- Backs up a plywood deck where a clamp presses glass onto it.
- It stands on a steel beam with a flat top 100 mm deep; the deck's underside is 80 mm above that top.
- The clamp's pressure band is 60 mm wide and runs along the beam's centre line.
- At each end stands a steel deck support, welded to the same beam. The clear distance between the two supports is 840 mm.
- Load: 1.9 kN straight down, from one clamp cylinder above each anvil.
- The glass is scored beside this band while clamped, so the deck must not sag.
- Yearly need: 80.

Without support here the plywood would have to bridge 840 mm under the clamp and would dip just where the glass should lie flat. The anvil fills the space between beam and board, so the force passes straight through in compression.

A rectangular tube, 80 mm high and 40 mm wide with a 3 mm wall, does that with one saw cut at each end. Two upright walls, 840 mm long, share 1.9 kN: about 0.4 MPa when spread. Strength therefore doesn't set the wall.

The 40 mm width sits centrally under the 60 mm band, and the board spreads the last 10 mm on each side. At 840 mm long it fits between its neighbours and is welded in place. S235 suits the weld, and the tube has no holes.

The part in FreeCAD (millimetres):

```python
"""Anvil. Carries the deck under the rear clamp.

x runs along the beam, z is up; the origin is the tube's middle, 40 above the beam's top.
"""

import FreeCAD as App
import Part
from FreeCAD import Vector


def hollow(w, h, wall):
    return {"w": w, "h": h, "wall": wall, "r": 2 * wall}


DECK_ARM_TUBE = hollow(80, 40, 3)
ANVIL_TUBE = hollow(40, 80, 3)
DECK_ARM_PITCH = 880


def rounded_bar(w, h, r, start, end):
    bar = Part.makeBox(end - start, w, h, Vector(start, -w / 2, -h / 2))
    edges = [e for e in bar.Edges if abs(e.tangentAt(e.FirstParameter).x) > 0.9]
    return bar.makeFillet(r, edges)


def stock(section, start, end):
    """Extrudes a stock section along the x axis."""
    w, h, wall, r = section["w"], section["h"], section["wall"], section["r"]
    outer = rounded_bar(w, h, r, start, end)
    inner = rounded_bar(w - 2 * wall, h - 2 * wall, r - wall, start, end)
    return outer.cut(inner)


def about(size, centre=0):
    return centre - size / 2, centre + size / 2


anvil = stock(ANVIL_TUBE, *about(DECK_ARM_PITCH - DECK_ARM_TUBE["h"]))

result = anvil
Part.show(result)
```
